Shampoo, lotion or liquid food stands in an open-topped hopper on a filling machine that is hosed down daily. The hopper needs a lid that one person can lift off for cleaning.

- Hopper: 1,070 x 475 mm outside, with flat rims along both long sides.
- Room: 10 mm is free in front of the hopper's front wall.
- Height: the lid lies 2.14 m above the floor.
- The lid carries three fittings of 316L, in a line 225 mm behind that wall. Positions are from the hopper's middle:
  - feed tube, 40 mm outside, 37 mm bore, 485 mm to the left;
  - collar round the cleaning opening, 316 mm bore, 100 mm to the right;
  - socket for a level probe, 35 mm outside, 420 mm to the right. The probe's thread is 21 mm across.
- Hose water must not get in at the edge.
- Contact with product; rinse at 80 °C.
- 60 a year.

Water runs down a wall, so the lid's edge has to hang over the hopper and not sit inside it. A skirt folded down all round reaches 18 mm below the rim. It leaves 3 mm to the walls, enough to set the lid down without jamming. Outside, the lid measures 1,080 x 485 mm, which uses 5 of the 10 mm in front.

It is 316L sheet, 2 mm thick, laser cut and folded, with its corners welded shut. The steel suits the product and matches the fittings that are welded on. The skirt also stiffens the long edges. The sheet weighs about 8 kg (1.0 million mm³ x 8 g/cm³) and the fittings welded to it 0.6 kg, which one person can lift at waist height. At 2.14 m the lid can't be lifted safely from the floor: whoever takes it off needs a platform about 1 m high beside the hopper.

The holes follow the fittings. Those for feed and cleaning opening equal the bores, 37 and 316 mm, so no ledge holds product. The probe's hole is 22 mm and clears its thread. All three lie 12.5 mm in front of the lid's middle, because the fittings' line does.

CAD program (FreeCAD, mm):

```python
"""Hopper lid. Rests on the rims and lifts off for cleaning; its skirt hangs over the walls. Lies on its face, +y to the front."""

import FreeCAD as App
import Part
from FreeCAD import Vector

X, Y, Z = Vector(1, 0, 0), Vector(0, 1, 0), Vector(0, 0, 1)
SIDES = (-1, 1)


def block(x0, x1, y0, y1, z0, z1):
    corner = Vector(min(x0, x1), min(y0, y1), min(z0, z1))
    return Part.makeBox(abs(x1 - x0), abs(y1 - y0), abs(z1 - z0), corner)


def trough(w, length, z0, z1, r):
    """A block along y, centred on the z axis, with its two long bottom edges rounded."""
    body = block(-w / 2, w / 2, -length / 2, length / 2, z0, z1)
    edges = [e for e in body.Edges
             if abs(e.CenterOfMass.z - z0) < 1e-6 and abs(abs(e.CenterOfMass.x) - w / 2) < 1e-6]
    return body.makeFillet(r, edges)


def folded(w, length, depth, t):
    """A sheet along y with its two long edges folded up, bent to the inside radius t."""
    return trough(w, length, 0, depth, 2 * t).cut(trough(w - 2 * t, length, t, depth, t))


def pan(w, h, depth, t, gap=0.4):
    """A sheet w by h on z = 0 with its four edges folded up, and open corners to be welded."""
    sheet = folded(w, h - 2 * (2 * t + gap), depth, t)
    parts = [folded(h, w - 2 * (2 * t + gap), depth, t).rotated(Vector(0, 0, 0), Z, 90)]
    for s in SIDES:  # above the corner reliefs the flanges widen until they nearly meet
        parts.append(block(s * (w / 2 - t), s * w / 2, -h / 2, h / 2, 3 * t, depth))
        parts.append(block(t + gap - w / 2, w / 2 - t - gap, s * (h / 2 - t), s * h / 2, 3 * t, depth))
    return sheet.multiFuse(parts).removeSplitter()


DOSE_Y = 235
CLAMPS = {"Small": (50.5, 40, 37), "Arm": (64, 50, 44), "Large": (91, 70, 60)}  # flange, tube, bore
HOPPER_HALF, HOPPER_FRONT, HOPPER_REAR, HOPPER_T = 535, 10 - DOSE_Y, 485 - DOSE_Y, 2  # half the length; front and rear wall, from the fittings' line; sheet thickness
LID_SKIRT, LID_GAP, LID_Y = 20, 3, (HOPPER_FRONT + HOPPER_REAR) / 2
MANWAY_X = 100
MANWAY_D = 316
PROBE_X = 420
FEED_X = -485

over = 2 * (HOPPER_T + LID_GAP)
lid = pan(2 * HOPPER_HALF + over, HOPPER_REAR - HOPPER_FRONT + over, LID_SKIRT, HOPPER_T)
for x, d in ((FEED_X, CLAMPS["Small"][2]), (MANWAY_X, MANWAY_D), (PROBE_X, 22)):
    lid = lid.cut(Part.makeCylinder(d / 2, HOPPER_T, Vector(x, LID_Y, 0)))

result = lid
Part.show(result)
```
